This is the middle housing of a 550 W servo motor. It joins the front flange to the rear bracket, holds the stator and sheds about 60 W. Heights are from its rear face.
- Length 58 mm; stay inside the flange's 130 mm square.
- Front flange: register 110.98 mm, 4 mm deep. Rear bracket: register 107.98 mm, 4 mm deep. Each joint has an O-ring of 1.5 mm cord.
- Stator stack: 110.1 mm across, from 18.5 to 47.9 mm. A notch 3.2 mm wide and 1.8 mm deep runs down its outside, on the cable side. It must not turn at 10.5 N m, even 80 K warmer.
- Four M5 screws run through from the rear on a 129 mm circle, at 60 degrees and every 90. The flange's screw bosses, 8.4 mm wide and 4.5 mm high, enter the front.
- A cable cover and its foam gasket, 1.5 mm thick and 2.5 mm wide, seat on the side at 180 degrees (anticlockwise, seen from the front), 63 mm from the axis, with M3 screws 8 mm either side of centre at 2.8 and 28.5 mm.
- Lead plugs of 9.7 × 4.9 mm pass in there; an M4 earth screw is needed.
- IP65. 8,000 a year.

The frame must locate three things on one axis and cool the stator, so I die-cast it in A380 and bore it. The bores step down from the front, 111, 110 and 108 mm, so one chucking reaches them all. The stack rests on the 1 mm shoulder at 18.5 mm.

Warming by 80 K takes about 0.09 mm from the 0.1 mm shrink fit. A hole therefore takes a 3 mm radial pin that keys the stack.

Axial fins at 8.25 mm pitch, seven a side and four beside the pad, draw out with the casting; the outside is cast with 0.8 degrees of draft toward the rear. In still air they do only half the cooling: about 0.04 m² at 10 W/m²K and 80 K above the room gives off 32 W. The rest of the 60 W has to leave through the flange, so the motor needs a metal mount. Four ribs carry cored screw ways, narrowest at 5.5 mm where the two cores meet. Each end has a rebate 1.15 mm deep, which squeezes the O-ring by 23%.

The side pad has a pocket for leads and earth screw, a 12 × 7 mm window for the plugs, and a 1 mm gasket rebate. The outside is painted with the pocket's floor masked: the earth lug, 8 mm across, has to lie on bare metal, or the frame may have no earth.

Threaded from the pad's face, the two lower M3 holes would leave only 0.09 mm of metal to the gasket rebate, which the tap would tear. I open these two to 3.4 mm for the first 1 mm, so that the thread starts at the rebate's floor and is 4.7 mm long. The opening cuts 0.1 mm into the rebate's edge, just outside the gasket.

CAD program (CadQuery, mm):

```python
"""Frame."""

from math import cos, hypot, radians, sin, tan
import cadquery as cq

STOCK = 0.5  # machining stock on the die castings
INNER_DRAFT = 3
CLEAR_D = {3: 3.4, 4: 4.5, 5: 5.5}
PITCH = {3: 0.5, 4: 0.7, 5: 0.8}
FACE_Z = 122
FLANGE_T = 9
REGISTER_D = 111
FRAME_L, FRAME_D, FRAME_DRAFT = 58, 119, 0.8
FIN_D, FIN_W, FIN_PITCH, FIN_ROOT_R = 126, 5.3, 8.25, 0.8
FIN_PLACES = range(-2, 5)
RIB_W, RIB_REACH, RIB_ANGLE, TIE_PCD = 11.8, 70.3, 60, 129
TIE_SOCKET_D, TIE_SOCKET_L, TIE_CORE_D = 8.8, 5, 7
PAD_X, PAD_Z, PAD_W = 63, 66.5, 23.6
REAR_REGISTER_D, FRAME_WAIST, FRAME_WAIST_D = 108, 9, 106.6  # the waist is where the two cores of the bore meet
O_GROOVE_W = 2
O_GROOVE_DEPTH = 1.15
WINDOW_Y = -1.6
WINDOW_W = 12
WINDOW_H = 7
WINDOW_R = 1.5
PAD_POCKET, PAD_POCKET_R, PAD_GROOVE_W, PAD_LAND, PAD_CORE_DEPTH = (14, -5.6, 10.2), 3, 10, 3.7, 4.5  # width, from and to along the shaft
EARTH_Y = 4.9  # the pocket's floor is masked from the paint, to earth the lug
FRAME_Z = FACE_Z - FLANGE_T - FRAME_L
STATOR_Z = 73.5
STATOR_D = 110
LAMINATIONS, LAMINATION_T = 84, 0.35
PIN_D = 3
PIN_Z = 87
PIN_PRESS = 0.02
STACK_L = LAMINATIONS * LAMINATION_T
GASKET_W = 2.5
GASKET_ROOM = 1
GASKET_PLAY = 0.2
LEAD_SCREW_X = 8
LEAD_SCREW_Y = (-8.7, 17)
LEAD_THREAD_L = 5.7


def lean(height, angle):
    """How far a drafted wall leans over its height."""
    return height * tan(radians(angle))


def polar(radius, angle):
    return radius * cos(radians(angle)), radius * sin(radians(angle))


def circle_of(diameter, count, first=0):
    """Evenly spaced points on a pitch circle."""
    return [polar(diameter / 2, first + k * 360 / count) for k in range(count)]


def outline(corners):
    """A closed sketch through corners; a third number rounds that corner."""
    points = [corner[:2] for corner in corners]
    sketch = cq.Sketch().polygon([*points, points[0]])
    for corner in corners:
        if len(corner) > 2:
            nearest = cq.selectors.NearestToPointSelector((*corner[:2], 0))
            sketch = sketch.reset().vertices(nearest).fillet(corner[2])
    return sketch.reset()


def turned(corners):
    """A solid turned about the shaft's axis from its half section."""
    return cq.Workplane("XZ").placeSketch(outline(corners)).revolve(360, (0, 0, 0), (0, 1, 0))


def rounded_rect(width, low, high, radius):
    """A rounded rectangle, centred across, from low to high."""
    return (
        cq.Sketch()
        .push([(0, (low + high) / 2)])
        .rect(width, high - low)
        .reset()
        .vertices()
        .fillet(radius)
        .reset()
    )


def drill_depth(size, thread_length):
    return thread_length + 1.6 * PITCH[size]


TIE_POINTS = circle_of(TIE_PCD, 4, RIB_ANGLE)
LEAD_SCREW_POINTS = [(side * LEAD_SCREW_X, y) for y in LEAD_SCREW_Y for side in (-1, 1)]


def left_side(x, z):
    """A face on the cable side of the motor, looking out."""
    return cq.Plane(origin=(-x, 0, z), xDir=(0, -1, 0), normal=(-1, 0, 0))


STATOR_SEAT, PAD_LEVEL = STATOR_Z - FRAME_Z, PAD_Z - FRAME_Z


def o_rebate(register, end, inward):
    """Half section from an end face of the frame, through the O-ring's rebate, to the register."""
    r, floor = register / 2, end + inward * O_GROOVE_DEPTH
    return [(r + O_GROOVE_W, end), (r + O_GROOVE_W, floor, 0.2), (r + 0.3, floor), (r, floor + inward * 0.3)]


FRAME_BORE = [*o_rebate(REGISTER_D, FRAME_L, -1), (REGISTER_D / 2, STATOR_SEAT + STACK_L + 2), (STATOR_D / 2, STATOR_SEAT + STACK_L + 0.5), (STATOR_D / 2, STATOR_SEAT, 0.2),
              (REAR_REGISTER_D / 2, STATOR_SEAT), (REAR_REGISTER_D / 2, O_GROOVE_DEPTH / 2)]
FRAME_REAR_REBATE = o_rebate(REAR_REGISTER_D, 0, 1)


def frame_section(z):
    """The frame at a level: wall, four fields of parallel fins, bolt ribs and the pad for the lead cover. All shrinks toward the rear by the draft."""
    inset = lean(FRAME_L + STOCK - z, FRAME_DRAFT)
    wall = FRAME_D / 2 - inset

    def turn(angle):
        return cq.Location((0, 0, 0), (0, 0, 1), angle)

    fins = [turn(90 * field) * cq.Location((k * FIN_PITCH, -FIN_D / 2, 0)) for field in range(4) for k in FIN_PLACES]
    ribs = [turn(RIB_ANGLE + 90 * k) * cq.Location((RIB_REACH - inset - RIB_W, 0, 0)) for k in range(4)]
    pad_x = -PAD_X - STOCK - lean(z, FRAME_DRAFT) + PAD_W / 2
    return (
        cq.Sketch()
        .push(fins)
        .rect(FIN_W - 2 * inset, FIN_D / 2)
        .reset()
        .circle(FIN_D / 2 - inset, mode="i")
        .circle(wall)
        .push(ribs)
        .rect(2 * RIB_W, RIB_W - 2 * inset)
        .push([(pad_x, 0)])
        .rect(PAD_W, PAD_W - 2 * inset)
        .reset()
        .clean()
        .vertices()
        .filter(lambda v: abs(hypot(v.X, v.Y) - wall) < 0.01)
        .fillet(FIN_ROOT_R)
        .reset()
        .moved(cq.Location((0, 0, z)))
    )


def frame_casting():
    top, waist = FRAME_L + STOCK, FRAME_WAIST_D / 2
    casting = cq.Workplane("XY").placeSketch(frame_section(-STOCK), frame_section(top)).loft(ruled=True)
    casting = casting.cut(turned([(0, -STOCK), (waist + lean(FRAME_WAIST, INNER_DRAFT), -STOCK), (waist, FRAME_WAIST), (waist + lean(top - FRAME_WAIST, 1.8), top), (0, top)]))
    core = tie_core()
    for x, y in TIE_POINTS:
        casting = casting.cut(core.translate((x, y, 0)))
    return casting.cut(pad_cores())


def pad_cores(reach=PAD_CORE_DEPTH + 2):
    """The hollows of the pad: a pocket for the leads and the earth screw, and a groove toward each end."""
    width, low, high = PAD_POCKET
    narrower = 2 * lean(PAD_CORE_DEPTH, INNER_DRAFT + 2)
    floors = [
        rounded_rect(across - narrower, start + narrower / 2, end - narrower / 2, PAD_POCKET_R - narrower / 2)
        for across, start, end in ((width, low, high), (PAD_GROOVE_W, -PAD_LEVEL - 4, low - PAD_LAND), (PAD_GROOVE_W, high + PAD_LAND, FRAME_L - PAD_LEVEL + 4))
    ]
    return (
        cq.Workplane(left_side(PAD_X - PAD_CORE_DEPTH, PAD_LEVEL))
        .placeSketch(*floors)
        .extrude(reach, taper=-INNER_DRAFT - 2)
        .edges(">X")
        .fillet(0.8)
    )


def tie_core():
    """The cored way of a frame screw, with the socket for the flange's boss."""
    socket = FRAME_L - TIE_SOCKET_L
    return turned([(0, -STOCK), (TIE_CORE_D / 2, -STOCK), (CLEAR_D[5] / 2, socket / 2), (TIE_CORE_D / 2, socket), (TIE_SOCKET_D / 2 - 0.1, socket),
                   (TIE_SOCKET_D / 2 + 0.2, FRAME_L + STOCK), (0, FRAME_L + STOCK)])


def pocket_outline(grow):
    """The pad's pocket, grown all round."""
    width, low, high = PAD_POCKET
    return rounded_rect(width + 2 * grow, low - grow, high + grow, PAD_POCKET_R + grow)


pad = cq.Workplane(left_side(PAD_X, PAD_LEVEL))
frame = frame_casting().intersect(cq.Workplane("XY").box(200, 200, FRAME_L, centered=(True, True, False)))
for section in (FRAME_BORE, FRAME_REAR_REBATE):
    frame = frame.cut(turned([(0, section[0][1]), *section, (0, section[-1][1])]))
frame = frame.cut(cq.Workplane(pad.plane).rect(PAD_W + 2, 4 * FRAME_L).extrude(3))
frame = frame.cut(cq.Workplane(pad.plane).placeSketch(pocket_outline(GASKET_W + GASKET_PLAY)).extrude(-GASKET_ROOM))
# the lower screw holes are open down to the rebate's floor: a thread would tear the thin edge between them
frame = frame.cut(cq.Workplane(pad.plane).pushPoints(LEAD_SCREW_POINTS[:2]).circle(CLEAR_D[3] / 2).extrude(-GASKET_ROOM))
window = rounded_rect(WINDOW_W, WINDOW_Y - WINDOW_H / 2, WINDOW_Y + WINDOW_H / 2, WINDOW_R)
frame = frame.cut(cq.Workplane(pad.plane).placeSketch(window).extrude(-12))
frame = frame.cut(cq.Workplane(pad.plane).center(0, EARTH_Y).circle(4 / 2).extrude(-12))
frame = frame.cut(cq.Workplane(pad.plane).center(0, PIN_Z - PAD_Z).circle((PIN_D - PIN_PRESS) / 2).extrude(-12))
frame = frame.cut(cq.Workplane(pad.plane).pushPoints(LEAD_SCREW_POINTS).circle(3 / 2).extrude(-LEAD_THREAD_L))
frame = frame.cut(cq.Workplane(pad.plane).pushPoints(LEAD_SCREW_POINTS).circle((3 - PITCH[3]) / 2).extrude(-drill_depth(3, LEAD_THREAD_L)))

result = frame
```
